- One of four stacked plates that draw in, split and cool the arc above a 250 A, 400 V switch contact.
- The arc's own magnetic field has to pull it into the plate. The plate withstands short arcs and a dry indoor cabinet.
- Datum: the mouth of the plastic chamber and the centre plane of the moving blade.
- Chamber: grooves on both sides, 30 apart at their bottoms and 26 at their lands, 2.3 high. Draft narrows the bottoms to 29.3 and the height to 1.6 at the closed end, 41.4 in.
- Blade: 6 thick, passes at right angles through the plate. Its tip reaches 27.5 in from the mouth.
- Pushed in by hand, so either face may be up.
- 360,000 a year.

Mild steel DC01 is magnetic and blanks cleanly. The plate is cut in one stroke, tumbled to take off the burr, and zinc-plated against rust.

At 29 x 41 mm it fills the chamber and overlaps each land by about 1.5 mm. A thickness of 1.5 mm still enters the narrow end of the groove.

The notch is 8 mm wide, which leaves 1 mm on each side of the blade and keeps the steel close to the arc. It opens to 12 mm at the mouth and runs 29 mm deep, past the blade's tip. Behind it almost 12 mm of solid steel remains to pull the arc inward and take up its heat.

All corners are rounded by 1.5 mm, so the plate slides in without catching. The outline is symmetrical and cannot be fitted the wrong way up.

The part in OpenSCAD (millimetres):

```openscad
// Arc plate.

$fn = 96;

plate_t = 1.5;
plate_w = 29;
plate_l = 41;
plate_r = 1.5;
notch_l = 29;
throat = 8;

module plate_outline() {
    x = plate_w / 2;
    t = throat / 2;
    side = [[x, plate_l], [x, 0], [t + 2, 0], [t, 8], [t, notch_l - 2]];
    polygon([
        each side,
        [0, notch_l + 0.5],
        for (i = [len(side) - 1 : -1 : 0]) [-side[i][0], side[i][1]]
    ]);
}

// Rounds the outer corners, then the inner ones
module fillet_corners(r) {
    offset(r = -r) offset(delta = r)
        offset(r = r) offset(delta = -r)
            children();
}

linear_extrude(height = plate_t)
    fillet_corners(plate_r)
        plate_outline();
```
